- Takes the drive off a small servo motor and passes it to the first reduction wheel.
- Heights are from the motor's mounting face.
- Motor shaft: 1.5 mm, knurled, ending at 4.2 mm.
- Wheel: 50 teeth, module 0.3, 20 degree pressure angle, profile shift -0.35, on a parallel axis 9.0 mm away; its teeth lie from 3.0 to 3.8 mm.
- Room: a round chamber 4.2 mm across, from 1.2 to 4.5 mm high, open toward the wheel.
- Motion and load: up to 21,000 rpm; 9.5 mN·m at stall, in both directions.
- Greased, inside a closed case.
- 20,000 a year.

A 9.0 mm centre distance at module 0.3 leaves ten teeth for the pinion. So few would be badly undercut, so the profile is shifted out by 0.35, matching the wheel. The shift draws the tips toward a point, and I shorten the addendum to 0.9 of the module. The tip circle comes to 3.75 mm and clears the chamber.

The load is light: 9.5 mN·m at a 1.5 mm radius is 6.3 N. Free-cutting brass carries that, and it turns and hobs quickly from bar with no hardening.

The bore is 1.45 mm, a 0.05 mm press on the knurled shaft. About 0.5 mm of metal remains between bore and tooth roots. Pressed on flush with the shaft's end, the 2.0 mm long pinion lies from 2.2 to 4.2 mm and reaches past the wheel's 0.8 mm face on both sides. That height matters: 0.3 mm higher it would rub on the chamber's roof, and 0.2 mm lower its chamfer would come down to the wheel's face, so I hold it flush within 0.1 mm. The upper tips are chamfered.

The part in FreeCAD (millimetres):

```python
"""Motor pinion. Its lower end is at z = 0, which lies 2.2 above the motor's mounting face."""

import math
import FreeCAD as App
import Part
from FreeCAD import Vector

STAGES = [(0.3, 10, 50, 0.35, 0.9, 0.03),  # the same ratio and centres as 12 : 60 at module 0.25, with larger teeth
          (0.3, 10, 50, 0.35, 0.9, 0.02), (0.4, 14, 31, 0.2, 1, 0.02), (0.4, 14, 41, 0.2, 1, 0.02)]
PRESSURE_ANGLE = 20
PINIONS = [dict(module=m, count=small, shift=x, addendum=a, backlash=j) for m, small, large, x, a, j in STAGES]
MOTOR_PINION_LENGTH = 2.0
MOTOR_PINION_BORE = 1.45


def tip_diameter(module, count, shift, addendum, **rest):
    return module * (count + 2 * addendum + 2 * shift)


def tooth_gaps(z, module, count, shift, backlash, **rest):
    """The gaps between involute teeth at height z; a tooth points along +x."""
    angle = math.radians(PRESSURE_ANGLE)
    pitch = module * count / 2
    base, root, top = pitch * math.cos(angle), pitch + (shift - 1.25) * module, pitch + (shift + 1.05) * module
    involute = lambda a: math.tan(a) - a
    half_tooth = (module * (math.pi / 2 + 2 * shift * math.tan(angle)) - backlash) / (2 * pitch) + involute(angle)
    half_gap = lambda r: math.pi / count - half_tooth + involute(math.acos(min(base / r, 1)))
    foot_r = root + 0.2 * module
    start = max(base, foot_r)
    radii = [start + (top - start) * (k / 4) ** 1.5 for k in range(5)]
    sides = []
    for side in (1, -1):
        flank = [Vector(r * math.cos(half_gap(r)), side * r * math.sin(half_gap(r)), z) for r in radii]
        foot = Vector(foot_r * math.cos(half_gap(start)), side * foot_r * math.sin(half_gap(start)), z)
        edges = []
        if foot_r < base:
            edges.append(Part.LineSegment(foot, flank[0]).toShape())
        spline = Part.BSplineCurve()
        spline.interpolate(flank)
        edges.append(spline.toShape())
        edges.append(Part.LineSegment(flank[-1], Vector(top + module, 0, z)).toShape())
        sides.append(edges)
    arc = Part.Arc(foot, Vector(root, 0, z), Vector(foot.x, -foot.y, z)).toShape()
    # up one flank, down the other and back along the root
    gap = Part.Face(Part.Wire(sides[0] + sides[1][::-1] + [arc]))
    return [gap.rotated(Vector(0, 0, 0), Vector(0, 0, 1), (k + 0.5) * 360 / count) for k in range(count)]


tip, top = tip_diameter(**PINIONS[0]), MOTOR_PINION_LENGTH
pinion = Part.makeCylinder(tip / 2, top - 0.2)
pinion = pinion.fuse(Part.makeCone(tip / 2, tip / 2 - 0.2, 0.2, Vector(0, 0, top - 0.2)))
pinion = pinion.cut(Part.makeCylinder(MOTOR_PINION_BORE / 2, top))
# the seam of the round faces lies in a gap, so every tooth tip is one face
pinion = pinion.rotated(Vector(0, 0, 0), Vector(0, 0, 1), 180 / PINIONS[0]["count"])
pinion = pinion.cut([gap.extrude(Vector(0, 0, top)) for gap in tooth_gaps(0, **PINIONS[0])])

result = pinion
Part.show(result)
```
